A toy dog should open its mouth as its head bows, and nothing but this link may do it. The datum is the neck pivot; x rearward, z up.

One end sits on a fixed peg on the trunk at x −16, z −3. The other sits on a peg on the jaw's tail, at x −16, z 19 with the head up. Both pegs are 4.6 mm across and 1.1 mm long, in the same plane, and each is capped by an 8 mm screw flange. The jaw hinges 16 mm ahead of its peg, and its lips are 45 mm ahead of the hinge. The head bows 15°, and the mouth should then gape about 15°.

If a child's finger is between the lips as the head rises, they may press with 3 N at most, and the link must recover. Midway between the pegs, the space ahead of them is free for 14 mm, up to the jaw's web when the mouth is open. 100,000 a year.

With the head bowed, the jaw's peg would come 4.2 mm nearer the trunk's if the jaw stayed shut. A link that keeps its length lifts the jaw's tail by that much instead: 4.2 mm on 16 mm is 15 degrees of gape.

A straight rod would also crush a finger, so the link is a spring. I bend it from 0.6 mm spring steel wire with a bow of 9 mm radius between the eyes, standing 13 mm off the line of pull. I estimate 0.43 N/mm. Stretched by the full 4.2 mm it pulls 1.8 N, which is 1.8 x 16/45 = 0.6 N at the lips. Wire of 1 mm would be nearly eight times as stiff and press with about 5 N.

The eyes are closed rings, 4.9 mm inside, so they turn freely on the pegs. All bends lie in one plane, which suits a wire bender, and the wire is nickel plated against rust.

The part in FreeCAD (millimetres):

```python
"""Jaw wire, drawn in the dog's own axes: the neck pivot is at x 2, z 130."""

import math
import FreeCAD as App
import Part
from FreeCAD import Vector


def polar(at, length, angle):
    """The point (x, z) at that distance and angle from another."""
    return Vector(at[0] + length * math.cos(math.radians(angle)), 0, at[1] + length * math.sin(math.radians(angle)))


def bearing(a, b):
    """The angle of the line from a to b."""
    return math.degrees(math.atan2(b[1] - a[1], b[0] - a[0]))


JAW_HOOK_AT = (-14, 149)
JAW_ANCHOR_AT = (-14, 127)
JAW_KNEE_AT = (-18, 137)
JAW_KNEE_R = 9
PEG = 4.6
RUN = 0.15
JAW_WIRE = 0.6
JAW_PEG_Y = (1, 2.1)


def eyed_path(d, *turns):
    """A wire's way round circles (x, z, radius; negative for clockwise), with an eye closed round the first and the last."""
    outs = [bearing(a, b) - math.degrees(math.acos((a[2] - b[2]) / math.dist(a[:2], b[:2]))) for a, b in zip(turns, turns[1:])]
    eyes = [math.copysign(360 - math.degrees(math.acos(1 - (d + 0.15) / abs(r))), r) for _, _, r in (turns[0], turns[-1])]
    sweeps = [eyes[0], *((b - a) % 360 - 360 * (turn[2] < 0) for a, b, turn in zip(outs, outs[1:], turns[1:])), eyes[1]]
    edges = []
    for i, (turn, start, angle) in enumerate(zip(turns, [outs[0] - eyes[0], *outs], sweeps)):
        edges.append(Part.Arc(*(polar(turn, turn[2], start + angle * f) for f in (0, 0.5, 1))).toShape())
        if i < len(outs):
            after = turns[i + 1]
            edges.append(Part.LineSegment(polar(turn, turn[2], outs[i]), polar(after, after[2], outs[i])).toShape())
    return Part.Wire(edges)


def jaw_wire_path():
    """Spring wire with a bow between its eyes: a finger between the lips stretches it, and is nipped with about 0.6 N."""
    eye = (PEG + JAW_WIRE) / 2 + RUN
    path = eyed_path(JAW_WIRE, (*JAW_ANCHOR_AT, -eye), (*JAW_KNEE_AT, -JAW_KNEE_R), (*JAW_HOOK_AT, -eye))
    return path.translated(Vector(0, sum(JAW_PEG_Y) / 2, 0))


path = jaw_wire_path()
d = JAW_WIRE

first = path.Edges[0]
start = first.valueAt(first.FirstParameter)
direction = first.tangentAt(first.FirstParameter)
profile = Part.Wire(Part.Circle(start, direction, d / 2).toShape())
wire = path.makePipeShell([profile], True, False)

result = wire
Part.show(result)
```
